A model truck carries a full-size spare wheel behind its cage. Please design the bracket, 20,000 a year. The owner takes the wheel off by hand.

Datum: the wheel's centre, with z along its axle, away from the truck, x rearward and y sideways. The wheel has a hexagon recess, 12.25 mm across flats and 5.5 mm deep, that opens towards the truck; its floor is at z 1.5. A 4.2 mm hole runs on to the outer seat at z 6.5.

The frame offers M3 clearance holes along y, with seats at x -37, z -60.4, y ±35.5 and at x 13.3, z -31.4, y ±15.5.

Beyond 25 mm from the axle, keep everything below z -25, clear of the tyre. If the truck lands on its tail, 35 N acts on the tyre's edge, 69 mm from the axle. Mud gets everywhere.

The wheel already has a hexagon recess, so I give the bracket a 12 mm hexagon to match. It stops the wheel turning, and a wing nut can clamp it. A moulded thread would wear, so an M4 x 16 hexagon bolt comes up from below. Its head sits in a 7.1 mm hexagon pocket and can't turn while the nut is tightened. In a plain pocket of that size, though, the 7 mm head is loose, and the bolt drops out of the post once the owner takes the wing nut off. So the pocket has three crush ribs, 0.25 mm high, one on every second flat. They start 0.5 mm inside its mouth, so that the head finds the flats first. Pressed home, a head of 6.78 to 7 mm bites 0.09 to 0.2 mm into each rib and stays up.

The bracket is one PA6-GF30 moulding. Its post tapers from 16 to 14.4 mm and is bored out from below. That leaves walls of about 3 mm and lets the bolt in. The tail landing puts 35 x 69 = 2,400 N mm on the post, about 7 MPa at its foot.

Two cross tubes of 6.4 mm end at the four seats, with 2.4 mm pilot holes 8 mm deep for the M3 screws. Side tubes of 6 mm join them, and two stays run from the lower tube to the post. All these tubes stay below z -28, clear of the tyre.

CAD program (CadQuery, mm):

```python
"""Spare carrier."""

import math
import cadquery as cq

Y = cq.Vector(0, 1, 0)
Z = cq.Vector(0, 0, 1)
DRAFT = 1
PILOT = 2.4
HALF_TRACK = 122.5
HEX = 12
HEX_END = 124
HEX_FLOOR = HEX_END - HALF_TRACK
TUBE = 6.4
BRACE = 6
SEAT = 3.5
HEEL = cq.Vector(382, -46, 139)
STRUT = cq.Vector(440, -19, 141)
SPARE = cq.Plane(cq.Location((443, 0, 175), (0, 1, 0), 28))


def turned(*profile):
    """Revolves (radius, height) points about the upright axis."""
    return cq.Workplane("XZ").polyline(profile).close().revolve(360, (0, 0), (0, 1))


def hexagon(flats, start, height, draft=0):
    """A hexagonal prism, sized across its flats, with corners on the x axis."""
    return (
        cq.Workplane("XY", origin=(0, 0, start))
        .polygon(6, flats / math.cos(math.pi / 6))
        .extrude(height, taper=draft)
    )


def tube(d, *points, bend=8):
    path = cq.Wire.makePolygon(points).fillet(bend)
    way = points[1] - points[0]
    return cq.Workplane(cq.Plane(points[0], way.cross(Z), way)).circle(d / 2).sweep(path)


def cross_tube(end):
    """A tube from side to side; it meets the seat at each end squarely."""
    return cq.Workplane("XZ", origin=(end.x, 0, end.z)).circle(TUBE / 2).extrude(-end.y, both=True)


def pilots(end, depth=8):
    left = cq.Workplane("XZ", origin=(end.x, end.y, end.z)).circle(PILOT / 2).extrude(-depth)
    return left.union(left.mirror("XZ"))


heel, knee, head = (
    SPARE.toLocalCoords(v) for v in (HEEL + Y * (3 * SEAT), cq.Vector(398, -26, 132), STRUT + Y * SEAT)
)

brace = tube(BRACE, heel + Y * 9.5, knee, head + Y * 5)
stay = tube(
    BRACE - 0.4, heel + Y * 18, heel + cq.Vector(7, 20, 1), cq.Vector(-4.5, -2.5, head.z + 1), bend=6
)  # stays of the post
plate = (
    cq.Workplane("XY", origin=(head.x / 2, 0, head.z))
    .rect(head.x, 14)
    .extrude(2.5, both=True, taper=DRAFT)
)
post = turned((0, head.z - 1.5), (8, head.z - 1.5), (7.2, HEX_FLOOR - 6), (0, HEX_FLOOR - 6))
post_end = hexagon(HEX, HEX_FLOOR - 6, 6, draft=0.6)

bore = turned((0, head.z - 5), (5, head.z - 5), (4.3, HEX_FLOOR - 7), (0, HEX_FLOOR - 7))
crush_ribs = (
    cq.Workplane("XY", origin=(0, 0, HEX_FLOOR - 6.5))
    .polarArray(3.7, 30, 360, 3)
    .circle(0.4)
    .extrude(2.5)
)  # 0.25 high on every second flat, to keep the bolt up without its nut
bolt_head = hexagon(2 * 3.55, HEX_FLOOR - 7, 3).cut(crush_ribs)  # holds the head of an M4 hexagon bolt
bolt_hole = cq.Workplane("XY", origin=(0, 0, HEX_FLOOR)).circle(4.4 / 2).extrude(-4)

result = (
    cross_tube(heel)
    .union(cross_tube(head))
    .union(brace)
    .union(stay)
    .union(brace.mirror("XZ"))
    .union(stay.mirror("XZ"))
    .union(plate)
    .union(post)
    .union(post_end)
    .cut(bore)
    .cut(bolt_head)
    .cut(bolt_hole)
    .cut(pilots(heel))
    .cut(pilots(head))
)
```
